- Joins a servo motor to a reducer on the side of a robot; the axis is horizontal.
- Datum: the reducer's outer face, z = 0. It is 395 across, with a spigot of 330, 6 high, and an O-ring just outside that.
- 24 M12 screws on a 368 circle pass through this part and the reducer into the robot's body. The first lies 7.5° from the motor's side axis.
- Motor: 180 square, 66 kg, centre of mass about 200 beyond its face; spigot 114.3, four M12 on 200. Its terminal box, 140 wide, stands on the side axis; it starts 145 beyond the face and reaches 190 from the motor's axis. The length of its shaft puts that face at z = 94.
- A 62 mm input gear on the shaft passes through.
- The reducer is filled with grease, which must stay in and be renewable.
- All 24 screws must be reachable with a straight driver.
- 400 a year.

The motor hangs out sideways: 66 kg on about 0.3 m is 194 N m. A neck 126 outside and 80 inside has a modulus of 164,000 mm³, so it sees little more than 1 MPa. The flange's web, 14 thick between the neck and a rim of 314, sees more: as a plate clamped at that rim, 1.73 × 194,000 / (157 × 14²), or 11 MPa. Ductile iron yields at 250 or above. Stiffness and the foundry set the sizes, not strength. The bore passes the 62 gear with 9 to spare, and leaves a wall of 23 that casts soundly.

I make it a ductile iron sand casting: a round flange, 24 thick at its rim and hollowed to 14 inside, the neck, and a 22 thick square plate for the motor. Four ribs, 14 thick, run from the neck toward the plate's corners.

The plate's corners end well inside the 368 circle, so a driver passes straight down to every rim screw while the motor is off. Its terminal box then covers four of them, so all 24 are tightened before the motor goes on. Their heads are sunk 11.

Both seats are milled to the same axis, with the motor's seat grooved for an O-ring. The neck is open to the motor's shaft, and nothing in this part seals there: the gear would have to be pushed through a lip in the neck whenever the motor is fitted. Without a seal, grease would reach the motor's brake, which holds the arm up. So I ask whoever specifies the motor to order it with a shaft seal in its flange, where the shaft is 45 thick: a lip seal 45 × 62 × 8, its open side toward the reducer. At the motor's 2000 rpm that lip runs at 4.7 m/s, which nitrile rubber bears. Two plugged ports in the flange let grease in and air out; both are open while grease is pumped in, so that little pressure comes on the motor's seal.

The part in CadQuery (millimetres):

```python
"""Shoulder adapter."""

import math
import cadquery as cq

DRAFT, LEAD_IN = 1, 1
M12_CLEAR, M12_SEAT = 13.5, 20  # ISO 273 and 4762
J2_CASE = 395
J2_CASE_T = 24
J2_PCD = 368
CORD = 3
FLANGE_O_RING = 125
MOTOR_FRAME, MOTOR_SPIGOT, MOTOR_PCD, MOTOR_SCREW = 180, 114.3, 200, 12
MOTOR_SPIGOT_H = 4
J2_MOTOR_Y = 480
J2_MOTOR_TURN = 52.5
MOTOR_PLATE = 22
ADAPTER_T = 24
ADAPTER_NECK = 126
ADAPTER_BORE = 80  # open to the motor, whose own shaft seal keeps the grease off its brake
ADAPTER_SPIGOT = 330
CHEEK_OUT = 362

ADAPTER_TOP = J2_MOTOR_Y - CHEEK_OUT - J2_CASE_T
under = ADAPTER_TOP - MOTOR_PLATE


def level(z):
    return cq.Workplane("XY", origin=(0, 0, z))


# rim, neck and motor plate
rim_radius = (J2_CASE - 1) / 2 + ADAPTER_T * math.tan(math.radians(DRAFT))
rim = level(0).circle(rim_radius).extrude(ADAPTER_T, taper=DRAFT).faces(">Z").edges().fillet(2)
neck = level(1).circle(ADAPTER_NECK / 2).extrude(ADAPTER_TOP - 1)
plate_outline = cq.Sketch().rect(MOTOR_FRAME, MOTOR_FRAME).vertices().fillet(18)
motor_plate = level(under).placeSketch(plate_outline).extrude(MOTOR_PLATE, taper=DRAFT)

skin = (
    rim.union(neck)
    .union(motor_plate)
    .edges("%CIRCLE")
    .filter(lambda e: abs(e.radius() - ADAPTER_NECK / 2) < 0.01)
    .fillet(8)
)

ribs = (
    level(ADAPTER_T - 1)
    .polarArray(72, 45, 360, 4)
    .rect(36, 14)
    .extrude(under - ADAPTER_T + 2)
)

# reducer seat, grease room, bore and motor seat, each seat with its lead-in
room_radius = (ADAPTER_SPIGOT - 16) / 2
seat_floor = ADAPTER_TOP - MOTOR_SPIGOT_H - 1
rooms = (
    cq.Workplane("XZ")
    .polyline([
        (0, 0),
        (ADAPTER_SPIGOT / 2 + LEAD_IN, 0),
        (ADAPTER_SPIGOT / 2, LEAD_IN),
        (ADAPTER_SPIGOT / 2, 7),
        (room_radius + 3 * math.tan(math.radians(5)), 7),
        (room_radius, 10),
        (ADAPTER_BORE / 2, 10),
        (ADAPTER_BORE / 2, seat_floor),
        (MOTOR_SPIGOT / 2, seat_floor),
        (MOTOR_SPIGOT / 2, ADAPTER_TOP - LEAD_IN),
        (MOTOR_SPIGOT / 2 + LEAD_IN, ADAPTER_TOP),
        (0, ADAPTER_TOP),
    ])
    .close()
    .revolve(360, (0, 0), (0, 1))
)

# A face groove for an O-ring, squeezed by a fifth.
groove = (
    level(ADAPTER_TOP)
    .circle(FLANGE_O_RING / 2 + CORD + 0.5)
    .circle(FLANGE_O_RING / 2 - 0.5)
    .extrude(-0.8 * CORD)
)

part = skin.union(ribs).cut(rooms).cut(groove)

# motor screws
part = (
    part.copyWorkplane(level(ADAPTER_TOP))
    .polarArray(MOTOR_PCD / 2, 45, 360, 4)
    .hole(MOTOR_SCREW, MOTOR_PLATE)
)

# rim screws
part = (
    part.copyWorkplane(level(ADAPTER_T))
    .polarArray(J2_PCD / 2, J2_MOTOR_TURN, 360, 24)
    .cboreHole(M12_CLEAR, M12_SEAT, 11, ADAPTER_T)
)

# grease ports
part = (
    part.copyWorkplane(level(ADAPTER_T))
    .pushPoints([(108, 0), (-108, 0)])
    .hole(10, 14)
)

result = part
```
